Two folding blades hang on each rotor of a toy quadcopter, and this hub joins them to the shaft. Heights are from the arm's underside, on the rotor axis. The shaft's end is 1.35 mm across, knurled to 1.45 mm, and runs from z 10.5 to 14.9. Below it a bush has its top at z 10.4, inside a 5.2 mm well; the pod's roof is at z 12.3. The blades swing on vertical axes 6.1 mm either side of the centre, with eyes 5.8 mm across, 1.9 mm high and bored 3.0 mm. A cap with its underside at z 18.0 and two 2.9 mm holes keeps them on, held by one central 1.4 mm screw. At 8,800 rpm each blade of about 0.4 g pulls outwards with some 9 N. The line needs 800,000 hubs a year.

The blades' pull governs the posts. At 2.8 mm across, with 9 N about 1 mm above the root, the bending stress is 9 x 1.05 / 2.16 = 4.4 MPa even without the cap's support. ABS carries that easily, and 0.2 mm of play in the eye lets the blade fling itself straight.

The plate is a slot shape, 18.2 x 6 mm and 1 mm thick, with its top at z 15.9. A central column rises to z 18.0 and stops the cap there. That leaves 2.1 mm for an eye of 1.9 mm, so tightening the screw cannot clamp a blade.

A neck, 4.2 mm at its foot, reaches into the well to z 10.48. It stops 0.08 mm above the bush, which limits the rotor's end float. It also lets the 1.33 mm bore grip the knurl over more than 4 mm. The screw's pilot comes down from the top on the same axis.

The posts, the column and the plate's edge are drawn without draft, and must get 1 degree before the mould is cut. A post that keeps its 2.8 mm at the root is then 2.7 mm at its tip, 3 mm higher, and still fits eye and cap. The shaft bore stays straight: over the knurl's 4.4 mm, 1 degree would open it by 0.15 mm, more than the 0.12 mm by which the knurl exceeds it. Its core pin is polished, and a sleeve pushes the hub off by the neck's end.

CAD program (build123d, mm):

```python
"""Rotor hub."""

import math
from typing import NamedTuple
from build123d import *

COVER_WALL = 1.1
DRAFT = 1.0                      # degrees, due on all outer faces along the mould's pull; as drawn only the neck has it. The screw's pilot has 0.6 of it, the shaft bore none
LEAN = math.tan(math.radians(DRAFT))
PLAY = 0.1                       # between mouldings that are fast to each other
RUN = 0.2                        # between mouldings that move
LEAD_IN = 0.3
SIDES = (1, -1)                  # left, right


class Screw(NamedTuple):
    d: float
    length: float
    pilot: float
    clear: float
    well: float
    boss: float


SMALL_SCREW = Screw(1.4, 4, pilot=1.1, clear=1.6, well=3.2, boss=3.2)      # thread-forming, cross head
CROWN_HUB_Z = (3.6, 8.4)
SHAFT_Z = (1.4, 14.9)
SHAFT_CHAMFER = 0.15
HUB_SEAT_D = 1.35
KNURL_TIGHT = 0.02
BUSH_H = 2.0
BUSH_ZS = (COVER_WALL + PLAY, CROWN_HUB_Z[1])
END_FLOAT = 0.08                 # each rotor hub is pressed down to this height over its own upper bush while the arm is open and an anvil backs the shaft's foot
HINGE_R, POST_D, HUB_W, HUB_NECK_D, HUB_COLUMN_D = 6.1, 2.8, 6.0, 4.2, 3.6
HUB_Z = (BUSH_ZS[1] + BUSH_H + END_FLOAT, 14.9, 15.9, 18.0, 19.0)       # neck, plate, blade seat, cap, cap's top


def corner_ways(corners):
    """Each corner (x, y, radius) of an anticlockwise outline, with the directions into and out of it."""
    spots = [Vector(c[0], c[1]) for c in corners]
    return [(p, c[2] if len(c) > 2 else 0, (p - spots[k - 1]).normalized(), (spots[(k + 1) % len(spots)] - p).normalized())
            for k, (p, c) in enumerate(zip(spots, corners))]


def outline(corners, z=0):
    """The closed wire of an outline at height z."""
    turns, edges = [], []
    for p, radius, a, b in corner_ways(corners):
        p, half = p + Vector(0, 0, z), math.radians(a.get_angle(b)) / 2
        leg = radius * math.tan(half)
        turns.append((p - a * leg, p + (b - a).normalized() * (radius / math.cos(half) - radius) if radius else None, p + b * leg))
    for (start, middle, end), (following, _, _) in zip(turns, turns[1:] + turns[:1]):
        if middle:
            edges.append(Edge.make_three_point_arc(start, middle, end))
        if (following - end).length > 1e-5:
            edges.append(Edge.make_line(end, following))
    return Wire(edges)


def rod(spot, d, z0, z1, plane=Plane.XY):
    return Solid.make_cylinder(d / 2, abs(z1 - z0), Plane(plane.from_local_coords((*spot, min(z0, z1))), plane.x_dir, plane.z_dir))


def post(spot, d, root, tip, lean=LEAN):
    """A drafted boss or core pin, d across at its tip."""
    return Solid.make_cone(d / 2 + lean * abs(tip - root), d / 2, abs(tip - root), Plane((*spot, root), z_dir=(0, 0, tip - root)))


def bore(spot, d, mouth, floor, lead=LEAD_IN, lean=0.0):
    """A hole with a lead-in at its mouth."""
    way, taper = math.copysign(1, floor - mouth), lean * abs(floor - mouth) / 2
    section = [(0, mouth - way), (d / 2 + lead, mouth - way), (d / 2 + lead, mouth), (d / 2 + taper, mouth + way * lead), (d / 2 - taper, floor), (0, floor)]
    return Solid.revolve(Plane.XZ * Face(outline(section)), 360, Axis.Z).translate((*spot, 0))


def pairs(*spots):
    return [(side * x, y) for x, y in spots for side in SIDES]


def pilot(spot, screw, mouth, floor):
    """The drafted hole in which a screw forms its thread."""
    return bore(spot, screw.pilot, mouth, floor, 0.2, 0.6 * LEAN)


neck, plate, seat, cap, top = HUB_Z
with BuildPart() as hub:
    with BuildSketch(Plane.XY.offset(plate)):
        SlotCenterToCenter(2 * HINGE_R, HUB_W)
    extrude(amount=seat - plate)
    add([post((0, 0), HUB_NECK_D, seat, neck), rod((0, 0), HUB_COLUMN_D, plate, cap)])
    with BuildSketch(Plane.XY.offset(seat)):
        with Locations(pairs((HINGE_R, 0))):
            Circle(POST_D / 2)
    extrude(amount=top - seat - PLAY)
    chamfer(hub.edges().group_by(Axis.Z)[-1], LEAD_IN)
    add([bore((0, 0), HUB_SEAT_D - KNURL_TIGHT, neck, SHAFT_Z[1] + RUN, SHAFT_CHAMFER), pilot((0, 0), SMALL_SCREW, cap, neck)], mode=Mode.SUBTRACT)

result = hub.part
```
